The floor frame of a slab loader is a welded rectangle. This member closes it at the front and at the rear.

- It joins two side members, 101.6 mm wide and 203.2 mm high, with centre lines 660.4 mm apart. Their ends are cut at 45 degrees.
- At the rear, a seat bar 736.6 x 101.6 mm is welded on top, centred. The column pulls it up with 52 kN, spread along the bar.
- At the front, two upright foot posts, 101.6 mm wide, are welded to the outer face, 330.2 mm either side of the middle. Each pushes up with 13 kN.
- The same piece must serve both ends.
- It stands in wet stone dust.
- 60 a year.

The side members arrive with 45 degree ends, so this piece is the same 101.6 x 203.2 mm hollow section, sawn to matching mitres. Its outer face is 762 mm long and its inner face 558.8 mm. The mitres leave no open tube end for wet dust, and the foot posts land on an unbroken face that runs out to the corner.

With a 9.53 mm wall the rear load is light. 52 kN along the seat puts 71 N/mm on the 558.8 mm between the side members, which bends the tube with 2.8 kN m, or 11 MPa. The section stands on edge, where it is stiffest against the column's pull.

A 6 mm hole in the middle of the inner face lets air out while the frame is welded shut. It lies at mid-height, where bending stress is nil. Left open, it would let in wet dust, which can't drain from the 89 mm below it, so a 6 mm plug set in sealant closes it once the frame has cooled. At the mitres this tube is open to the side members, so their designer is asked to have the 6 mm vent in each of them plugged in the same way. S235 tube needs only a saw and a drilling jig.

The part in build123d (millimetres):

```python
"""Base end."""

from collections import namedtuple
from build123d import *

DOWN = (0, 0, -1)
BACK = (0, 1, 0)
SIDES = (1, -1)
HANGING = (Align.CENTER, Align.CENTER, Align.MAX)
Holes = namedtuple("Holes", "kind d points depth along thread pitch sink", defaults=(DOWN, None, None, None))
G14 = 13.16
G38 = 16.66
GLAND_THREAD = 25
TAP_DRILLS = {3: 2.5, 4: 3.3, 5: 4.2, 6: 5, 8: 6.8, 10: 8.5, 14: 12, 16: 14, 20: 17.5, G14: 11.8, G38: 15.5, GLAND_THREAD: 23.5}
T10 = 9.53
VENT = 6  # lets the air out of a closed tube while it is welded; plugged once the frame has cooled
BASE_W = 762
BASE_TUBE_W, BASE_H, BASE_WALL = 101.6, 203.2, T10
BASE_X = (BASE_W - BASE_TUBE_W) / 2
BASE_VENT = [Holes("drill", VENT, [(0, -BASE_TUBE_W / 2, 0)], BASE_WALL, BACK)]


def drill(*sets):
    """Cuts sets of Holes into the part that is being built."""
    for h in sets:
        with Locations(*[Plane(p, z_dir=-Vector(h.along)) for p in h.points]):
            if h.thread:
                Cylinder(TAP_DRILLS[h.d] / 2, h.depth, align=HANGING, mode=Mode.SUBTRACT)
            Cylinder(h.d / 2, h.thread or h.depth, align=HANGING, mode=Mode.SUBTRACT)
            if h.sink:
                Cone(h.d / 2, h.sink / 2, (h.sink - h.d) / 2, align=HANGING, mode=Mode.SUBTRACT)


def hollow_section(plane, w, h, wall):
    """Cold-formed tube: the outer corners have a radius of two walls."""
    with BuildSketch(plane) as sketch:
        RectangleRounded(w, h, 2 * wall)
        RectangleRounded(w - 2 * wall, h - 2 * wall, wall, mode=Mode.SUBTRACT)
    return sketch.sketch


w = BASE_TUBE_W
h = BASE_H
wall = BASE_WALL
length = 2 * BASE_X
holes = BASE_VENT
mitred = True

with BuildPart() as tube:
    extrude(hollow_section(Plane.YZ, w, h, wall), amount=length / 2 + w * mitred, both=True)
    for way in SIDES if mitred else ():
        split(bisect_by=Plane((way * length / 2, 0, 0), z_dir=(-way, 1, 0)))
    drill(*holes)

result = tube.part
```
